Above each tyre of a skid-steered field robot, a part must tie two fork legs together and carry the wheel's motor driver, whose 66 x 22 mm thermal pad gives its heat to the surface below; the robots need eight a year. With heights from the axle, the tyre reaches 210 mm, the legs' inner faces stand 158 mm apart, with the robot's rails between them from 342 mm up, and each leg has M6 bolts 105 mm either side of centre at 252 and 315 mm, and a 60 x 22 mm lead slot at 318 mm; cover screws enter the outer leg at 80 mm either side, at 246 and 300 mm. The driver has M3 holes at 90 x 60 mm and a sealed hood with M4 screws at 72 x 96 mm, and in a turn the ground pushes the tyre sideways with 590 N.

One folded channel can be the tie, the tray and the heat sink. It is 5052-H32 aluminium, 4.76 mm thick, which bends without cracking at a 6 mm inside radius and spreads the driver's heat.

The floor's underside is 224 mm above the axle, 14 mm clear of the tyre. Its cheeks fill the 158 mm between the legs and rise to 336 mm. That depth takes bolt rows 63 mm apart, so a side push on the tyre can't simply hinge the legs at one row.

Both cheeks have the same holes and lead slot. The shelf can therefore be turned round for either side of the robot, and until the inner leg is on, a key reaches the cover screws through the far cheek.

Clinched standoffs carry the board. The hood's screws go into threads in the floor, so nothing loose sits over the tyre. The length is 250 mm, and the cheeks' upper corners are cut back.

CAD program (build123d, mm):

```python
"""Shelf. The origin is the middle of the floor's underside, 224 mm above the axle; x runs fore and aft, z up."""

from math import acos, sin, tan
from build123d import *

THIN = 1.9
SHEET = 3.04
PLATE = 4.76
HEAVY = 6.35
RADIUS = {THIN: 2, SHEET: 3, PLATE: 6, HEAVY: 9.5}  # inside bend radius for each thickness
CLEAR = {3: 3.4, 4: 4.5, 5: 5.5, 6: 6.6, 8: 9, 10: 11}
STANDOFF_D = {3: 4.2, 5: 7.1, 6: 8.7}
FORK = 79  # half the gap between the legs
SHELF_Y, SHELF_L, SHELF_TOP = 224, 250, 336
SHELF_BOLTS = [(i * 105, h) for i in (-1, 1) for h in (252, 315)]
SLOT_Y, SLOT_L, SLOT_W = 318, 60, 22
COVER_SCREWS = [(i * 80, h) for i in (-1, 1) for h in (246, 300)]
DRIVER_HOLES = [(i * 45, j * 30) for i in (-1, 1) for j in (-1, 1)]
HOOD_SCREWS = [(i * 36, j * 48) for i in (-1, 1) for j in (-1, 1)]


def outline(points):
    """A face through (x, y) corners; a third number rounds that corner."""
    corners, runs = [Vector(p[0], p[1]) for p in points], []
    for k, p in enumerate(points):
        here, back, ahead = corners[k], (corners[k - 1] - corners[k]).normalized(), (corners[(k + 1) % len(points)] - corners[k]).normalized()
        half = acos(max(-1, min(1, back.dot(ahead)))) / 2
        r = p[2] if len(p) > 2 else 0
        runs.append([here + back * (r / tan(half)), here + (back + ahead).normalized() * (r / sin(half) - r), here + ahead * (r / tan(half))] if r else [here])
    edges = [Edge.make_three_point_arc(*run) for run in runs if len(run) == 3]
    edges += [Edge.make_line(a[-1], b[0]) for a, b in zip(runs, runs[1:] + runs[:1]) if (a[-1] - b[0]).length > 1e-6]
    return Face(Wire(edges))


def oblong(w, h, r=0, x=0, y=0):
    return [(x + i * w / 2, y + j * h / 2, r) for i, j in ((-1, -1), (1, -1), (1, 1), (-1, 1))]


def face_at(origin, z=(0, 0, 1), x=None):
    return Plane(origin, x_dir=x, z_dir=z)


def slab(points, t, on=Plane.XY, mode=Mode.ADD):
    extrude(on * outline(points), t, dir=on.z_dir, mode=mode)


def pegs(points, d, h, on=Plane.XY, mode=Mode.ADD):
    add([Solid.make_cylinder(d / 2, h, face_at(on.from_local_coords(p), on.z_dir, on.x_dir)) for p in points], mode=mode)


def holes(points, d, depth, on=Plane.XY):
    pegs(points, d, depth, on, Mode.SUBTRACT)


def slot(length, width, t, x=0, y=0, on=Plane.XY):
    slab(oblong(length, width, width / 2, x, y), t, on, Mode.SUBTRACT)


def fold(on, a, b, t, angle, r=None):
    """Bends the sheet that lies right of the edge a to b, upward for a positive angle. Gives the flange's plane: x along the edge, y away from the bend."""
    r, way = r or RADIUS[t], 1 if angle > 0 else -1
    start, end = on.from_local_coords(a), on.from_local_coords(b)
    hinge = Axis(start + on.z_dir * (t + r if way > 0 else -r), (end - start) * way)
    revolve(Face(Wire.make_polygon([start, end, end + on.z_dir * t, start + on.z_dir * t])), hinge, abs(angle))
    origin = hinge.position + (start - hinge.position).rotate(Axis((0, 0, 0), hinge.direction), abs(angle))
    return Plane(origin, x_dir=end - start, z_dir=on.z_dir.rotate(Axis((0, 0, 0), hinge.direction), abs(angle)))


flat, rise = FORK - PLATE - RADIUS[PLATE], SHELF_Y + PLATE + RADIUS[PLATE]
with BuildPart() as shelf:
    slab(oblong(SHELF_L, 2 * flat), PLATE)
    for side in (-1, 1):
        cheek = fold(Plane.XY, (-side * SHELF_L / 2, side * flat), (side * SHELF_L / 2, side * flat), PLATE, 90)
        slab([(0, 0), (SHELF_L, 0), (SHELF_L, 20), (SHELF_L - 10, SHELF_TOP - rise, 8), (10, SHELF_TOP - rise, 8), (0, 20)], PLATE, cheek)
        holes([(SHELF_L / 2 + x, y - rise) for x, y in SHELF_BOLTS + COVER_SCREWS], CLEAR[6], PLATE, cheek)
        slot(SLOT_L, SLOT_W, PLATE, SHELF_L / 2, SLOT_Y - rise, cheek)
    holes(DRIVER_HOLES, STANDOFF_D[3], PLATE)
    holes(HOOD_SCREWS, 4, PLATE)

result = shelf.part
```
